Two parking legs of a crane-hung lifter swing together and must lock both straight up and straight down; this part joins them. It turns in plain bushes set in the ends of a 350 mm tube. From the middle, the legs' axes lie at ±238 mm; each is 42.4 mm thick and held by an M6 bolt running square to the leg. A vertical 8 mm pin through the tube locks everything at 130 mm on one side. Each leg carries 250 N parked, and one may land with 1.5 kN. Ten a year, in a dry workshop.

The pin's hole decides the diameter, because it cuts a vertical slot out of a section in bending. With 22 mm bar and an 8.3 mm hole, 455 mm³ remain. A leg acts 63 mm outside the tube's end: 35 MPa parked, and about 200 MPa when one leg lands with 1.5 kN. An 18 mm shaft would keep only about 190 mm³ and see nearly 500 MPa, more than bright C45 stands.

C45 bright bar is round and smooth enough to run in the bushes as it comes. It is sawn to 526 mm, so each end shows 3.8 mm beyond its leg, and gets 0.5 mm chamfers that won't cut the bushes. Zinc keeps rust off.

One through hole for the pin serves both positions, half a turn apart. The two 6.2 mm bolt holes stand at right angles to it, and fit the M6 bolts closely, so that the legs rock little.

CAD program (CadQuery, mm):

```python
"""Leg shaft."""

import cadquery as cq

LEG_Y = 238
PIN_Y = -130
CROSS_HOLE = 6.2
PIN_HOLE = 8.3
SHAFT_EDGE = 0.5
SHAFT_D = 22  # 455 mm3 are left at the pin's hole: 35 MPa parked, 195 MPa when a leg lands with 1.5 kN
SHAFT_L = 526

shaft = (
    cq.Workplane("XZ")
    .circle(SHAFT_D / 2)
    .extrude(SHAFT_L / 2, both=True)
    .edges("%CIRCLE")
    .chamfer(SHAFT_EDGE)
)
pin_hole = (
    cq.Workplane("XY")
    .center(0, PIN_Y)
    .circle(PIN_HOLE / 2)
    .extrude(SHAFT_D, both=True)
)
cross_holes = (
    cq.Workplane("YZ")
    .pushPoints([(-LEG_Y, 0), (LEG_Y, 0)])
    .circle(CROSS_HOLE / 2)
    .extrude(SHAFT_D, both=True)
)

result = shaft.cut(pin_hole).cut(cross_holes)
```
